We need 6,000 compound gears a year for the third shaft of a small greased gearbox. The gear takes drive from one pinion, slows it 2.5 times, and passes it on at a further 3 to 1.

Zero is the face of its rear support, and the front support is at 8.05 mm. It turns on a fixed, hardened 2 mm pin.
- Input: a steel pinion with 12 teeth, module 0.5, 20°, profile shift +0.35. Its centre is 10.5 mm away and its teeth end at 2.95 mm.
- Output: a wheel with 36 teeth, module 0.5, shift -0.35, centre 12 mm away, between 3.55 and 7.55 mm.

The output wheel's peak torque is 0.44 N m, reversing many times a second while the machine balances. This gear turns at up to 1,100 rpm.

The ratios fix the teeth: 2.5 × 12 = 30 on the wheel and 36 / 3 = 12 on the pinion. Shifts of -0.35 and +0.35 match the mating gears at standard centres and keep the small pinion free of undercut.

The pinion is the loaded end. It carries 0.44 / 0.009 = 49 N on 4 mm of face, about 80 MPa of bending with a form factor of 0.3. Constant reversal calls for steel.

The shape decides the process. The pinion rises straight from the wheel's face, and its mesh starts 0.6 mm further on. A 20 mm hob would need nearly 9 mm of run-out there, to clear the wheel's rim. Injection moulding of 42CrMo4 powder forms both sets of teeth in one piece, and only the bore is sized after sintering.

Total length is 7.7 mm, with 0.35 mm of end play. The wheel is 2.8 mm wide, so even at the front end of that play it stays 0.4 mm clear of the output wheel. The 2.03 mm bore leaves 0.03 mm on the pin for grease.

CAD program (build123d, mm):

```python
"""Slow gear."""

from math import acos, cos, degrees, pi, radians, sin, tan
from build123d import *

def polar(radius, angle, centre=(0, 0)):
    return centre[0] + radius * cos(radians(angle)), centre[1] + radius * sin(radians(angle))


PIN_BORE = 2.03
LEAD_IN = 0.3
MODULE, PRESSURE_ANGLE, SHIFT, BACKLASH = 0.5, 20, 0.35, 0.02
PINION_TEETH = 12
SLOW_TEETH = 30
SLOW_WHEEL, SLOW_L = 2.8, 7.7


def gear_outline(teeth, shift):
    """Involute teeth, one of them centred on +x."""
    involute = lambda angle: tan(angle) - angle
    pressure, pitch = radians(PRESSURE_ANGLE), MODULE * teeth / 2
    base, tip, root = pitch * cos(pressure), pitch + MODULE * (1 + shift), pitch - MODULE * (1.25 - shift)
    half = (pi / 2 + 2 * shift * tan(pressure) - BACKLASH / MODULE) / teeth + involute(pressure)
    flank = [(r, degrees(half - involute(acos(base / r)))) for r in (base + (tip - base) * (k / 4) ** 1.5 for k in range(5))]
    step, foot = 360 / teeth, flank[0][1]
    with BuildLine() as tooth:
        for side in (-1, 1):
            Line(polar(root, side * foot), polar(base, side * foot))
            Spline(*[polar(r, side * angle) for r, angle in flank])
        ThreePointArc(*[polar(tip, side * flank[-1][1]) for side in (-1, 0, 1)])
        ThreePointArc(polar(root, foot), polar(root, step / 2), polar(root, step - foot))
    with BuildSketch() as outline:
        make_face([edge.rotate(Axis.Z, k * step) for k in range(teeth) for edge in tooth.edges()])
    return outline.sketch


teeth = SLOW_TEETH
face = SLOW_WHEEL
length = SLOW_L

with BuildPart() as gear:
    extrude(gear_outline(teeth, -SHIFT), amount=face)
    extrude(gear_outline(PINION_TEETH, SHIFT), amount=length)
    with Locations(Plane.XY.rotated((180, 0, 0))):
        CounterSinkHole(PIN_BORE / 2, PIN_BORE / 2 + LEAD_IN, counter_sink_angle=90)

result = gear.part
```
